Each phase in our three-tenant meter cabinet needs an upright bar that takes current from the service bars behind it to the three tenants. Heights are from the cabinet's lower edge.

Phases A, B and C are fed at 1,311, 1,224 and 1,137 mm, each through a 40 mm wide spacer with M8 bolts 13 mm above and below. Tenants' straps, 20 mm wide, bolt to the front with M8 at 358, 841 and 1,324; no spanner reaches behind. The most that flows along the bar is two breakers' worth, 450 A.

Insulating ties with 40.6 x 8.6 mm windows hold the three bars 84 mm apart. Four of them, 28 mm high, at 680, 800, 1,093.5 and 1,267.5, have no foot, and the middle bar must keep them from sliding. A fault pushes the bars sideways with 115 N/mm; the longest span is 174 mm.

An insulating floor lies at 342.5. Weight matters. 6,000 a year.

The ties leave room for 40 x 8 mm, and 450 / 320 = 1.4 A/mm² is low enough for aluminium. Beside a 10.5 mm hole it rises to 450 / 236 = 1.9. A bar weighs 0.85 kg; the same one in copper would be 2.8 kg.

The section must also stand the fault. Over 174 mm the bar bends with 115 x 174² / 12 = 290 N m, and 290,000 / 2,133 = 136 MPa. That calls for a hard conductor alloy, 6101-T6.

The bar runs from 344 to 1,342 mm. Each phase is fed at its own height, but every bar has the holes for all three, so there is one piece to make and none to mix up. The holes are 10.5 mm: they take self-clinching nuts for the straps, and let the feed's M8 bolts through.

Eight 4 mm holes are for pins, one above and one below each footless tie, with 0.3 mm of play. Flat bar is sawn, drilled in a jig and tinned.

CAD program (CadQuery, mm):

```python
"""Riser. One bar serves all three phases: it has the holes of every cross bar."""

import cadquery as cq

METER_X, PITCH = 382, 483
SOCKETS = [734 + k * PITCH for k in range(3)]
BUS_Z = 1180.5
BUS_PITCH = 87
BARS = [BUS_Z + (1.5 - k) * BUS_PITCH for k in range(4)]
SUPPORT_W = 28
BAR_PLAY = 0.3
BRACE_Z = (680, 800, BARS[2] - BUS_PITCH / 2, BARS[0] - BUS_PITCH / 2)  # ties without a foot, each between two pins in the middle riser
BRACE_PIN = 4
BRACE_PIN_Z = [z + side * (SUPPORT_W + BRACE_PIN + BAR_PLAY) / 2 for z in BRACE_Z for side in (-1, 1)]
BLOCK_PITCH = 84
POLE = 21
BLOCKS = [METER_X + k * BLOCK_PITCH for k in (-1, 0, 1)]
LINE_X = [x - POLE for x in BLOCKS]
CLINCH8_HOLE = 10.5
RISER_W = 40
RISER_T = 8
RISER_Z = (344, 1342)
NEUTRAL_X = 45
JOINT_HALF = 13
CROSSINGS = list(zip(LINE_X + [NEUTRAL_X], BARS))
JOINT_BOLTS = [(x, z + dz) for x, z in CROSSINGS for dz in (JOINT_HALF, -JOINT_HALF)]
TAP_DZ = BARS[0] + JOINT_HALF - SOCKETS[2]
TAP_BOLTS = [(x, s + TAP_DZ) for s in SOCKETS for x in LINE_X if (x, s + TAP_DZ) not in JOINT_BOLTS]

RISER_HOLE_Z = sorted({z for _, z in JOINT_BOLTS[:6] + TAP_BOLTS})

riser = (
    cq.Workplane("XY")
    .box(RISER_W, RISER_Z[1] - RISER_Z[0], RISER_T, centered=(True, False, False))
    .translate((0, RISER_Z[0], 0))
    .faces(">Z")
    .workplane(origin=(0, 0, RISER_T))
    .pushPoints([(0, z) for z in RISER_HOLE_Z])
    .hole(CLINCH8_HOLE)
    .pushPoints([(0, z) for z in BRACE_PIN_Z])
    .hole(BRACE_PIN)
)

result = riser
```
